To service a transformer, its flat steel lid of 64 kg is lifted off by a two-leg sling. Two lifting points stand on its top face, 1210 mm apart on the long centre line, and each takes a shackle with a 16 mm pin; the legs may slope to 45° along that line, and a snag can leave one point with the whole weight. They stay outdoors on the lid for life, at 600 pieces a year.

A 64 kg lid is a light load, 0.9 kN even on one point with its leg at 45°, so the shackle sets the sizes rather than the stress. The lug is laser cut from 10 mm S235 plate, tumbled, welded upright and painted with the lid.

Its plane follows the sling, so a sloping leg pulls along the plate and not across it. The base is 80 mm long for the same reason, since the weld then resists tipping.

The 18 mm eye clears the 16 mm pin. Its centre is 18 mm above the lid, and 13 mm of plate remains above it. Shearing out both sides of that strip, 260 mm², takes about 3.4 MPa. The lug stands 40 mm high, and 8 mm radii round its top corners, which hands and slings meet.

The part in OpenSCAD (millimetres):

```openscad
// Lid lug, drawn lying flat: the lid's top face is at y = 0, y is the height above it, and z is the plate's thickness.

$fn = 96;

LUG_W = 80;
LUG_H = 40;
LUG_T = 10;
LUG_R = 8;
LUG_EYE_Z = 18;
LUG_EYE_D = 18;

eps = 0.01;

x = LUG_W / 2;

module outline() {
    hull() {
        translate([-x, 0])
            square([LUG_W, LUG_H - LUG_R]);
        for (side = [-1, 1])
            translate([side * (x - LUG_R), LUG_H - LUG_R])
                circle(r = LUG_R);
    }
}

difference() {
    linear_extrude(height = LUG_T)
        outline();
    translate([0, LUG_EYE_Z, -eps])
        cylinder(d = LUG_EYE_D, h = LUG_T + 2 * eps);
}
```
